Four brackets sit inside a thin round housing, 93.2 mm in inside radius, of a grain crusher. Three tie it to the base by M4 studs whose axes stand 8.84 mm from the wall; the 7 mm lock nuts are driven by a socket from above. If someone lifts the machine by its hopper, up to 75 N hangs on them. The fourth serves as a key: it stands in a 17.5 mm gap in the hopper's collar, which is 1.5 mm thick and lies close to the wall, so that the hopper fits in one position only. With 20,000 machines a year, that makes 80,000.

One shape can serve as foot and as key if its width suits the gap, and one progressive die then makes all 80,000. It is a bent angle of 1.5 mm DC01, 16 mm wide, which leaves 0.75 mm a side in the gap.

The upright leg is 13 mm high and gives the weld its face. Its flat back stands 8² / (2 x 93.2) = 0.34 mm off the round wall in the middle, so the hole lies 8.5 mm from the back to meet the stud. The hole is 4.8 mm, a coarse clearance that absorbs welding errors.

The other leg is 16 mm long and passes well beyond the collar's thickness. If one lug took the whole 75 N, its bend would see about 75 x 7.75 / (16 x 1.5² / 6) = 97 MPa, which mild sheet stands.

CAD program (build123d, mm):

```python
"""Lug."""

from build123d import *

M4_COARSE = 4.8
LUG_L, LUG_W, LUG_H, LUG_T, LUG_CORNER = 16, 16, 13, 1.5, 1.5
LUG_HOLE = 8.5


def bent_angle(length, width, height, t, corner):
    """A strip that lies along -x and is bent up at x = 0, with an inside radius of one thickness."""
    with BuildPart() as angle:
        with BuildSketch(Plane.XZ):
            with BuildLine():
                FilletPolyline((-length, t / 2), (-t / 2, t / 2), (-t / 2, height), radius=1.5 * t)
            trace(line_width=t)
        extrude(amount=width / 2, both=True)
        fillet(angle.edges().filter_by(Axis.Z).group_by(Axis.X)[0] + angle.edges().filter_by(Axis.X).group_by(Axis.Z)[-1], corner)
    return angle.part


with BuildPart() as lug:
    add(bent_angle(LUG_L, LUG_W, LUG_H, LUG_T, LUG_CORNER))
    with Locations((-LUG_HOLE, 0)):
        Hole(M4_COARSE / 2)

result = lug.part
```
